When a pool robot is lifted out by its nose, the water in the hull must run out through the tail. While it swims, the same openings must stay shut against the pump's suction of up to 5 kPa. Each valve covers two openings side by side in the outer face of the rear wall, each 25 mm wide and 12 mm high, with 5 mm of wall between them. Three studs of 3 mm stand in a row 13 mm above the openings' middle, one central and one 24 mm to each side. They are staked over after assembly to heads of 6 mm, which sit 1.5 mm off the wall. The wall is nearly upright and has free water behind it. The water is chlorinated. 120,000 are needed a year.

A loose sheet is enough of a valve here: suction pulls it onto the wall, and the weight of draining water pushes it off. Silicone stays soft in chlorinated water and bends at the stud line, so there is no hinge to make.

The sheet is 1.5 mm thick, which just fills the space under the staked heads. At 5 kPa each opening draws on it with 0.005 x 25 x 12 = 1.5 N. It only has to span 12 mm, and the strip of wall between the openings supports its middle.

In plan it is 64 x 28 mm. That laps the openings by about 4 mm at the sides and below, enough to seal without a raised seat. Three 3.2 mm holes slip over the studs, with 5 mm of sheet above their line so that they don't tear out. The outline is flat with 3 mm corners, so a steel-rule die cuts it from sheet in one stroke.

The part in CadQuery (millimetres):

```python
"""Drain flap. Origin: the middle stud's axis, on the wall; +y points down the wall, and +z away from it."""

import cadquery as cq

DRAIN_PEGS = (-24, 0, 24)
FLAP_THICK = 1.5
STUD_D = 3

FLAP_HOLE = STUD_D + 0.2

result = (
    cq.Workplane("XY")
    .center(0, 9)
    .rect(64, 28)
    .extrude(FLAP_THICK)
    .edges("|Z")
    .fillet(3)
    .cut(
        cq.Workplane("XY")
        .pushPoints([(x, 0) for x in DRAIN_PEGS])
        .circle(FLAP_HOLE / 2)
        .extrude(FLAP_THICK)
    )
)
```
